The analyzer's acrylic front door is held shut by a magnetic catch that pulls with 15 N. We need the piece on the door that the catch pulls on.

Take as datum the midpoint between two screw holes in the door's inner face. The holes lie 14 mm apart on a level line. M2.5 button screws, 6 mm long, come through them from outside; the door is 3.4 mm thick there.

With the door shut, the catch's face stands parallel to the door, 3 mm behind its inner face. That face is 24 mm wide, centred on the datum, and runs from 3 mm below it to 6 mm above. The door is opened by hand many times a day in a laboratory where buffer may splash. We need 1,000 a year.

The catch needs magnetic steel, and the gap behind the door fixes the thickness at 3 mm. Galvanised DX51D sheet does both and resists splashes. It is laser-cut, and its two holes are then drilled and tapped M2.5 in a jig, so no loose nuts are needed behind the door.

The screws reach 6 − 3.4 = 2.6 mm into the plate. That is more than five turns of thread for 7.5 N each, and the tips stay 0.4 mm below the face that meets the catch.

The plate is 25 × 10 mm. It covers the full 24 mm width of the catch and 8 mm of its 9 mm height. The corners have a 1 mm radius, as fingers pass them when the door is open.

The part in build123d (millimetres):

```python
"""Strike."""

import math
from build123d import *

X, Y, Z = Vector(1, 0, 0), Vector(0, 1, 0), Vector(0, 0, 1)
CUT = Mode.SUBTRACT
STRIKE_T = 3


def peg(start, way, d, length):
    return Solid.make_cylinder(d / 2, length, Plane(Vector(start), z_dir=way))


def bore(starts, way, d, depth, lead=0):
    """Holes, with a lead-in chamfer at the mouth."""
    add([peg(start, way, d, depth) for start in starts], mode=CUT)
    if lead:
        add([Solid.make_cone(d / 2 + lead, d / 2, lead, Plane(Vector(start), z_dir=way)) for start in starts], mode=CUT)


def outline(corners):
    """A face through corners (x, y) or (x, y, radius)."""
    points, ends = [Vector(*c[:2]) for c in corners], []
    for k, corner in enumerate(corners):
        here, radius = points[k], corner[2] if len(corner) > 2 else 0
        back, ahead = (points[k - 1] - here).normalized(), (points[(k + 1) % len(points)] - here).normalized()
        half = math.acos(max(-1, min(1, back.dot(ahead)))) / 2
        reach = radius / math.tan(half)
        middle = here + (back + ahead).normalized() * (radius / math.sin(half) - radius) if radius else None
        ends.append((here + back * reach, middle, here + ahead * reach))
    edges = []
    for (start, middle, end), following in zip(ends, ends[1:] + ends[:1]):
        if middle is not None:
            edges.append(Edge.make_three_point_arc(start, middle, end))
        if (following[0] - end).length > 1e-6:
            edges.append(Edge.make_line(end, following[0]))
    return Face(Wire(edges))


def rectangle(x0, x1, y0, y1, radius=0):
    return outline([(x0, y0, radius), (x1, y0, radius), (x1, y1, radius), (x0, y1, radius)])


PLANES = {"x": (Plane.YZ, X), "y": (Plane.XZ, Y), "z": (Plane.XY, Z)}


def prism(face, axis, start, end, draft=0):
    """A sketch in (y, z), (x, z) or (x, y), extruded along the third axis; with draft it narrows toward the end."""
    plane, way = PLANES[axis]
    body = Solid.extrude(face.moved(Pos(way * start) * plane.location), way * (end - start))
    if not draft:
        return body
    walls = [f for f in body.faces() if abs(f.normal_at().dot(way)) < 0.5]
    return body.draft(walls, Plane(way * start, z_dir=way * (end - start)), draft)


def pad(faces, axis, start, end, mode=Mode.ADD):
    add([prism(face, axis, start, end) for face in (faces if isinstance(faces, list) else [faces])], mode=mode)


pair = lambda span: [(-span / 2, 0), (span / 2, 0)]

with BuildPart() as strike:
    pad(rectangle(-12.5, 12.5, -5, 5, 1), "z", -STRIKE_T, 0)
    bore([(*at, 0) for at in pair(14)], -Z, 2.5, STRIKE_T)

result = strike.part
```
